This plate covers a camera drone's four arms and is the floor of its electronics bay; 300 are needed a year. From the drone's centre, where the arms meet, with y toward the tail, 15 mm wide arms lie beneath it on the diagonals, each with M3 screws from below at 11, 24, 37, 50 and 63 mm and lifting 44 N at 200 mm; upright 3 mm leg plates flank each arm, slotted 7.3 × 3.5 mm at 73 mm, and 3 mm motor leads pass under a 6 mm spacer whose axis is 82 mm out and 7.5 mm above the arm. Above it stand air-cooled boards on M3 studs in 35 mm squares at y = ±27, M3 standoffs at (±24.5, ±47), (±38, ±23) and (±13.5, 109.5), a power board screwed 3 mm up at (±14.3, 59) and (±14.3, 100), with 3.5 mm solder holes for its leads at (±3.2, 67.5) and (±8.2, 67.5), its 32 × 16 mm plug hanging through at y = 87 by a 35 × 18 mm collar, and 9.4 × 16.4 mm ducts at (±28.5, 0).

The arm screws need threads that stay put while someone works from below, so the plate is 3 mm 6061-T6, in which press nuts clinch; their holes are 4.2 mm. It is routed with the underside up, because the board studs are countersunk there to lie flush above the arms. Press nuts on top hold these eight studs too, so their holes are also 4.2 mm.

Each diagonal ends at 76.5 mm in two 7 mm tabs for the leg slots. If it ran on under the spacer, only 1.5 mm would be left for the 3 mm leads; stopping short leaves 4.5 mm. Drilled 2.5 mm reliefs clear the tabs' inner corners.

The plug opening is 32.5 × 16.5 mm, so the collar rests on its rim and a pull on the plug goes into the plate. The duct openings have 0.25 mm of play all round. Two five-sided windows let cooling air up to the boards. An 18 × 20 mm opening gives the power leads' soldered ends room below their board. The outer solder holes reach 0.95 mm past its sides, so those ends must be trimmed to 1.5 mm below the board, which leaves 1.5 mm of air above the metal.

The model, in FreeCAD:

```python
"""Middle plate."""

import math
import FreeCAD as App
import Part
from FreeCAD import Vector

PLATE = 3
M3 = 3
M3_CLEAR = 3.2
M3_SINK = 2.24 * M3  # ISO 10642 head
PRESS_HOLE = 4.2
CUTTER_R = 1.1  # smallest inside corner of a routed plate
RELIEF_D = 2.5  # drilled into the corner beside a tab
ARM_W = 15
ARM_ANGLES = (-45, 45, 135, 225)
ARM_SCREW_U = (11, 24, 37, 50, 63)  # a key reaches all five from below with the leg on
DUCT_X = 28.5
DUCT_SIZE = (7, 14)
DUCT_R = 2
DUCT_WALL = 1.2
DUCT_PLAY = 0.25
STACK_PITCH, STACK_Y = 35, 27  # 35 x 35 M3 pattern of the speed and flight controllers
POWER_Y = 79.5
POWER_HOLES = [(s * 14.3, y) for s in (1, -1) for y in (-20.5, 20.5)]
LEAD_Y = -12
PLUG_Y = 7.5
PLUG_SIZE = (32, 16, 28)
END_POST = (24.5, 47)
SIDE_POST = (38, 23)
TAIL_POST = (13.5, 109.5)
BODY_HALF = 42
TAB_U = (69.5, 76.5)
SHELL_HALF = 20.2


def turned(vector, angle):
    return App.Rotation(Vector(0, 0, 1), angle).multVec(vector)


def lobe(centre, r):
    """A node of an outline that runs round a centre."""
    return (*centre, -r)


def outline(nodes):
    """A face inside nodes that run anticlockwise: corners (x, y, fillet radius) and lobes, joined by tangents."""
    centres, radii = [Vector(n[0], n[1], 0) for n in nodes], [max(-n[2], 0) for n in nodes]
    ways = []
    for k, centre in enumerate(centres):
        span = centres[(k + 1) % len(nodes)] - centre
        lean = math.asin((radii[k] - radii[(k + 1) % len(nodes)]) / span.Length)
        span.normalize()
        ways.append(turned(span, math.degrees(lean)))
    turns = []
    for k, (centre, node) in enumerate(zip(centres, nodes)):
        a, b, r = ways[k - 1], ways[k], node[2]
        turn = math.degrees(math.atan2(a.cross(b).z, a.dot(b)))
        if r < 0:
            turns.append([centre - turned(a, t - 90) * r for t in (0, turn % 360 / 2, turn % 360)])
        else:
            half = math.radians(abs(turn)) / 2
            reach, sag = r * math.tan(half), r / math.cos(half) - r
            inward = b - a
            inward.normalize()
            turns.append([centre - a * reach, centre + inward * sag, centre + b * reach])
    edges = []
    for before, (start, middle, end) in zip(turns[-1:] + turns, turns):
        edges.append(Part.LineSegment(before[2], start).toShape())
        if (end - start).Length > 1e-6:
            edges.append(Part.Arc(start, middle, end).toShape())
    return Part.Face(Part.Wire(edges))


def window(corners, r=CUTTER_R):
    return outline([(*c, r) for c in corners])


def both_sides(half):
    """The nodes of the +x half, from nose to tail, and their twins."""
    return half + [(-n[0], *n[1:]) for n in reversed(half)]


def pair(*points):
    return [(s * p[0], *p[1:]) for p in points for s in (1, -1)]


def four(point):
    return pair((point[0], -point[1]), point)


def on_arm(angle, u, v, *rest):
    at = turned(Vector(u, v, 0), angle)
    return (at.x, at.y, *rest)


def stub(angle):
    """The part of a body plate that runs out along an arm, with a tab to each side for the leg plates. It ends at its tabs."""
    v, tip = ARM_W / 2, ARM_W / 2 + PLATE
    side = [(TAB_U[0], v, CUTTER_R), (TAB_U[0], tip, 0.5), (TAB_U[1], tip, 0.5)]
    return [on_arm(angle, u, -v, r) for u, v, r in side] + [on_arm(angle, *n) for n in reversed(side)]


def tab_reliefs(*places):
    return [on_arm(a, u, s * ARM_W / 2) for a in ARM_ANGLES for u in places for s in (1, -1)]


def rounded(width, length, r):
    return window(both_sides([(width / 2, -length / 2), (width / 2, length / 2)]), r)


def duct_section(wall=0):
    return rounded(DUCT_SIZE[0] + 2 * wall, DUCT_SIZE[1] + 2 * wall, DUCT_R + wall)


def arm_edge(x, v):
    """The y at which a line v beside the rear arm's axis reaches x."""
    return x + v * math.sqrt(2)


def holes(places, diameter):
    return [Part.makeCylinder(diameter / 2, PLATE, Vector(x, y, 0)) for x, y in places]


FRONT_STUDS, REAR_STUDS = ([(x, y + s * STACK_Y) for x, y in four((STACK_PITCH / 2, STACK_PITCH / 2))] for s in (-1, 1))
ARM_HOLES = [(u, 0) for u in ARM_SCREW_U]
ARM_SCREWS = [on_arm(a, *at) for a in ARM_ANGLES for at in ARM_HOLES]
POWER_SCREWS = [(x, POWER_Y + y) for x, y in POWER_HOLES]


def middle_plate_sketch():
    """Its stubs are short, so that the upper motors' leads pass under the leg standoffs."""
    outer, (x, y) = arm_edge(BODY_HALF, -ARM_W / 2), END_POST
    sketch = outline(both_sides([lobe((x, -y), 4.5), on_arm(-45, 58, -ARM_W / 2, 3), *stub(-45), (BODY_HALF, -outer, 3), (BODY_HALF, outer, 3),
                                 *stub(45), on_arm(45, 58, ARM_W / 2, 3), (SHELL_HALF, 57, 6), (SHELL_HALF, 104, 6), lobe(TAIL_POST, 4.8)]))
    openings = [rounded(PLUG_SIZE[0] + 0.5, PLUG_SIZE[1] + 0.5, 3).translated(Vector(0, POWER_Y + PLUG_Y, 0))]
    for px, py in pair((DUCT_X, 0)):
        openings.append(duct_section(DUCT_WALL + DUCT_PLAY).translated(Vector(px, py, 0)))
    air = window([(0, 17), (11, 29), (11, 44), (-11, 44), (-11, 29)], 3)  # cooling air
    openings += [air, air.rotated(Vector(0, 0, 0), Vector(0, 0, 1), 180)]
    openings.append(rounded(18, 20, 4).translated(Vector(0, POWER_Y + LEAD_Y - 4, 0)))
    return sketch.cut(openings).Faces[0]


plate = middle_plate_sketch().extrude(Vector(0, 0, PLATE))
cutters = holes(tab_reliefs(TAB_U[0]), RELIEF_D)
cutters += holes([*four(END_POST), *four(SIDE_POST), *pair(TAIL_POST), *POWER_SCREWS], M3_CLEAR)
cutters += holes(ARM_SCREWS, PRESS_HOLE)
# the boards' own studs lie flush above the arms
cutters += holes(FRONT_STUDS + REAR_STUDS, PRESS_HOLE)
cutters += [Part.makeCone(M3_SINK / 2, PRESS_HOLE / 2, (M3_SINK - PRESS_HOLE) / 2, Vector(x, y, 0)) for x, y in FRONT_STUDS + REAR_STUDS]

result = plate.cut(cutters).removeSplitter()
Part.show(result)
```
